Around the lower electrode of a blotter we need a surround that keeps drips in and stops the upper electrode from ever touching the lower one. Keep at least 1 mm between them with nothing loaded.

Datum: centre of the slab's top, 250 x 264 mm, on which it sits. The lower electrode is 207 mm square, its face 1.91 mm up. The upper one is 234 mm wide and 207 mm deep, hollowed by 8 mm at mid-side. Paper is 200 x 200 mm. The slab has M4 threads at (±118.5, ±122) and M6 threads at (±115, 0) for hand screws from above. A collar with a 14.8 mm spigot goes in at (-87, -121). The electrode's tab, 10 mm wide, dives from y -103.5 to below the slab's top by y -110, and sealant must be poured in after it. Wet with buffer and 20% methanol; 300 a year.

Thickness is the safety gap: 3 mm less 1.91 mm leaves a nominal 1.09 mm between the plates, a thin margin that has to be gauged on built units. Acrylic insulates, and I face the underside of the sheet because stock thickness isn't reliable enough for that figure.

The opening is 210 mm square. It clears the paper by 5 mm a side and leaves a 1.5 mm seam round the lower electrode. The upper one, 234 mm wide, overlaps each side rail by 12 mm, and by 4 mm at its hollows, so it can't drop in.

A gate 16 mm wide and 5 mm deep in the front edge lets the tab dive and the sealant follow. The collar gets a 15 mm hole, with 0.1 mm all round for cement. M4 heads sink flush, and the 6.6 mm holes for the hand screws have a small lead-in.

It's routed, with 4 mm reliefs in the inner corners, countersunk in a jig, then annealed, as methanol crazes stressed acrylic.

The model, in build123d:

```python
"""Frame."""

from build123d import *

WIDTH = 250
DEPTH = 264
FRAME_T, OPENING, RELIEF_D = 3, 210, 4
FRAME_SCREW_X = 118.5
FRAME_SCREW_Y = 122
CLAMP_X, CLAMP_LEAD_IN = 115, 0.5
ANODE_PIN = (-87, -121)  # the lower electrode's terminal, inside a collar that keeps spills out
CHANNEL_W = 16
CHANNEL_R = 3.5
GATE_L = 5  # sealant is poured round the electrode's tab through this gate
BUSH_SEAT = 15
M4_CLEAR = 4.5
M4_SINK = 8.96
M6_CLEAR = 6.6


def corners(x, y):
    return [(-x, -y), (x, -y), (x, y), (-x, y)]


FRAME_SCREWS = corners(FRAME_SCREW_X, FRAME_SCREW_Y)
RELIEFS = corners(OPENING / 2 - RELIEF_D / 4, OPENING / 2 - RELIEF_D / 4)
CLAMPS = [(-CLAMP_X, 0), (CLAMP_X, 0)]


def gate_outline():
    with BuildSketch() as outline:
        with Locations((ANODE_PIN[0], -OPENING / 2)):
            RectangleRounded(CHANNEL_W, 2 * GATE_L, CHANNEL_R)
    return outline.sketch


def frame_opening():
    with BuildSketch() as outline:
        Rectangle(OPENING, OPENING)
        with Locations(*RELIEFS):
            Circle(RELIEF_D / 2)
        add(gate_outline())
    return outline.sketch


with BuildPart() as frame:
    with BuildSketch():
        Rectangle(WIDTH, DEPTH)
        add(frame_opening(), mode=Mode.SUBTRACT)
    extrude(amount=FRAME_T)
    with Locations(Plane.XY.offset(FRAME_T)):
        with Locations(*FRAME_SCREWS):
            CounterSinkHole(M4_CLEAR / 2, M4_SINK / 2, counter_sink_angle=90)
        with Locations(*CLAMPS):
            CounterSinkHole(M6_CLEAR / 2, M6_CLEAR / 2 + CLAMP_LEAD_IN, counter_sink_angle=90)
        with Locations(ANODE_PIN):  # seat of the collar
            Hole(BUSH_SEAT / 2)

result = frame.part
```
